The shaft of a stepper motor, 30,000 a year. Distances are from its output end.

- 0 to 24 mm: output end, 5 mm h6. The pulley has the first 22 mm; the motor's pilot stands round the rest.
- Bearings, 5 mm bore and 5 mm wide, pressed on at 24 to 29 and 76.6 to 81.6 mm; inner rings 8.5 mm across. The motor ends at 84 mm.
- Two magnetic rotor sets at 35.2 to 52.7 and 54.7 to 72.2 mm, pressed on from either end. No flux may pass between them through the shaft.
- Their sheets have 8 mm bores, true to 0.03 mm, with a tab 1.98 mm wide and 0.6 mm high. All tabs must line up. The magnet rings have 8.3 mm bores, true to 0.1 mm, and are brittle.
- The rotor is ground on this shaft to run in a 0.06 mm gap.
- Loads: 28 N across at 4 mm, 10 N inward along the shaft, 0.65 N m.

The two sets must be parted magnetically, so the steel is austenitic: stainless 303, which also turns well. The shaft is turned from bar, keywayed and ground between centres. The same 60° centre holes then serve for grinding the rotor.

- A collar of 10 × 2 mm stops both sets and parts them.
- The core seats are 8.04 mm. Even the widest punched bore is then tight, while the smallest magnet bore, 8.2 mm, goes over freely.
- Before each seat lies a 7.6 mm guide, then a taper. A core slides on loose and finds the keyway before it grips.
- One keyway, 2 mm wide, runs from shoulder to shoulder through the collar, which lines up every tab.
- The guides end as shoulders for the bearings, on journals of 5.004 mm.

Undercuts 0.15 mm deep let the grinding wheel run out. At the bearings they are round, of 0.5 mm radius: each stops 0.14 mm short of its shoulder and leaves a ridge that the wheel can't finish, but the bearings' 0.3 mm chamfers clear it. The square-edged sheets at the collar wouldn't, and might stand off, so the two undercuts there are 1 mm wide and run right up to the collar at their full depth. Their corner radius of 0.1 mm ends at 7.94 mm across, inside the smallest punched bore, 7.97 mm.

The undercut at the front bearing, 4.70 mm across, is the weakest section: 606 N mm / 10.2 mm³ = 59 MPa in bending, 81 MPa with the torque.

The model, in FreeCAD:

```python
"""Shaft. The output end lies at z = 0, and the keyway on the y side."""

import math
import FreeCAD as App
import Part
from FreeCAD import Vector

BODY_L = 60
SHAFT_D = 5  # h6
SHAFT_OUT = 24
LEAD_IN = 0.3
SHEET = 0.5
STATOR_SHEETS = 86
STACK_L = STATOR_SHEETS * SHEET
CORE_SHEETS = 16
CORE_L = CORE_SHEETS * SHEET
CORE_BORE = 8
KEY_W = 2
MAGNET_L = 1.5
SET_L = 2 * CORE_L + MAGNET_L  # a north core, a magnet and a south core
SHAFT_L = 82
COLLAR_D, COLLAR_L = 10, 2  # a set is pressed against it from each end; it parts the two magnetically
CORE_PRESS = 0.04  # a punched bore strays 0.03 each way and the seat 0.005, so no core is loose
CORE_SEAT_D, CORE_SEAT_L = CORE_BORE + CORE_PRESS, SET_L + 0.3  # ground
GUIDE_D, TAPER_L = 7.6, 1  # a core slides on loose and finds the keyway before the taper; the guides end in the bearings' shoulders
KEYWAY_DEPTH, KEYWAY_FLARE_L = 0.8, 1
UNDERCUT_R, UNDERCUT_DEPTH = 0.5, 0.15  # for the grinding wheel, at each shoulder
UNDERCUT_CORNER_R = 0.1  # at the collar, where the smallest punched bore, 7.97, must clear it
JOURNAL_PRESS = 0.004  # k5 under the bearings
JOURNAL_D = SHAFT_D + JOURNAL_PRESS
SHAFT_CHAMFER = 0.5
CENTRE_D, CENTRE_ANGLE = 2.5, 60
CENTRE_PILOT_D, CENTRE_DEPTH, DRILL_POINT = 1, 2.6, 118
BEARING_W = 5
WAVE_H = 0.5  # 0.9 when free; 58 N/mm, 23 N as fitted
SHIM_T = 0.2
SHIMS = 2  # at nominal sizes; one to five, as the gauge shows
FRONT_GAP = 0.7
CAP_L = (BODY_L - STACK_L) / 2
SPIGOT_LAND = 3 * SHEET
SPIGOT_LEAD = 0.5
SPIGOT_H = SPIGOT_LAND + SPIGOT_LEAD
REAR_WALL = 1.5  # behind the shim
FRONT_BEARING_X = 0
ROTOR_X = CAP_L + SPIGOT_H + FRONT_GAP
COLLAR_X = ROTOR_X + SET_L
SHIM_X = [BODY_L - REAR_WALL - (k + 1) * SHIM_T for k in range(SHIMS)]
WAVE_X = SHIM_X[-1] - WAVE_H
REAR_BEARING_X = WAVE_X - BEARING_W
SHOULDER_Z = (SHAFT_OUT + FRONT_BEARING_X + BEARING_W, SHAFT_OUT + REAR_BEARING_X)
COLLAR_Z = (SHAFT_OUT + COLLAR_X, SHAFT_OUT + COLLAR_X + COLLAR_L)
JOURNAL_Z = (SHAFT_OUT, SHAFT_L - SHAFT_CHAMFER)  # the journals' outer ends


def slope(degrees):
    return math.tan(math.radians(degrees))


def lines(*points):
    """Straight edges through points given as (radius, z)."""
    return Part.makePolygon([Vector(r, 0, z) for r, z in points]).Edges


def arc(*points):
    """An arc through three points given as (radius, z)."""
    return [Part.Arc(*[Vector(r, 0, z) for r, z in points]).toShape()]


def shaft_half(end):
    """The outline from a journal's outer end to the collar, as edges; end is 0 in front and 1 at the rear."""
    shoulder, collar, inward = SHOULDER_Z[end], COLLAR_Z[end], 1 - 2 * end
    seat = collar - inward * CORE_SEAT_L
    journal_r, seat_r = JOURNAL_D / 2, CORE_SEAT_D / 2

    # Round at the bearings, whose chamfers clear the ridge that this leaves; square at the collar, where the sheets have no chamfer
    middle = shoulder - inward * UNDERCUT_R
    reach = inward * math.sqrt(UNDERCUT_R**2 - (UNDERCUT_R - UNDERCUT_DEPTH)**2)
    bottom = seat_r - UNDERCUT_DEPTH
    outer = collar - inward * 2 * UNDERCUT_R
    corner = UNDERCUT_CORNER_R
    bulge = corner * (1 - math.sqrt(0.5))

    edges = lines((journal_r, JOURNAL_Z[end]), (journal_r, middle - reach))
    edges += arc((journal_r, middle - reach), (journal_r - UNDERCUT_DEPTH, middle), (journal_r, middle + reach))
    edges += lines((journal_r, middle + reach), (journal_r, shoulder), (GUIDE_D / 2 - LEAD_IN, shoulder),
                   (GUIDE_D / 2, shoulder + inward * LEAD_IN), (GUIDE_D / 2, seat - inward * TAPER_L),
                   (seat_r, seat), (seat_r, outer), (bottom + corner, outer))
    edges += arc((bottom + corner, outer), (bottom + bulge, outer + inward * bulge), (bottom, outer + inward * corner))
    edges += lines((bottom, outer + inward * corner), (bottom, collar - inward * corner))
    edges += arc((bottom, collar - inward * corner), (bottom + bulge, collar - inward * bulge), (bottom + corner, collar))
    edges += lines((bottom + corner, collar), (COLLAR_D / 2 - LEAD_IN, collar), (COLLAR_D / 2, collar + inward * LEAD_IN))
    return edges


def turned(edges):
    """The solid of revolution about z of a closed outline, its edges in order."""
    return Part.Face(Part.Wire(edges)).revolve(Vector(0, 0, 0), Vector(0, 0, 1), 360)


cone = (CENTRE_D - CENTRE_PILOT_D) / 2 / slope(CENTRE_ANGLE / 2)
point = CENTRE_PILOT_D / 2 / slope(DRILL_POINT / 2)
front, rear = SHOULDER_Z

outline = lines((0, SHAFT_L), (0, 0), (SHAFT_D / 2 - SHAFT_CHAMFER, 0), (SHAFT_D / 2, SHAFT_CHAMFER), (SHAFT_D / 2, SHAFT_OUT), (JOURNAL_D / 2, SHAFT_OUT))
outline += shaft_half(0)
outline += lines((COLLAR_D / 2, COLLAR_Z[0] + LEAD_IN), (COLLAR_D / 2, COLLAR_Z[1] - LEAD_IN))
outline += shaft_half(1)[::-1]
outline += lines((JOURNAL_D / 2, SHAFT_L - SHAFT_CHAMFER), (JOURNAL_D / 2 - SHAFT_CHAMFER, SHAFT_L), (0, SHAFT_L))
shaft = turned(outline)

# One keyway from shoulder to shoulder, flared at both mouths
side = [(KEY_W / 2 + LEAD_IN, front), (KEY_W / 2, front + KEYWAY_FLARE_L), (KEY_W / 2, rear - KEYWAY_FLARE_L), (KEY_W / 2 + LEAD_IN, rear)]
mouth = side + [(-x, z) for x, z in side[::-1]] + side[:1]
floor_y = CORE_BORE / 2 - KEYWAY_DEPTH
keyway = Part.Face(Part.makePolygon([Vector(x, floor_y, z) for x, z in mouth])).extrude(Vector(0, COLLAR_D, 0))
shaft = shaft.cut(keyway)

# Centre holes, by which shaft and rotor are ground, and the rotor is guided into the stator
centre = turned(lines((0, 0), (CENTRE_D / 2, 0), (CENTRE_PILOT_D / 2, cone), (CENTRE_PILOT_D / 2, CENTRE_DEPTH - point), (0, CENTRE_DEPTH), (0, 0)))
shaft = shaft.cut(centre)
shaft = shaft.cut(centre.mirror(Vector(0, 0, SHAFT_L / 2), Vector(0, 0, 1)))

result = shaft
Part.show(result)
```
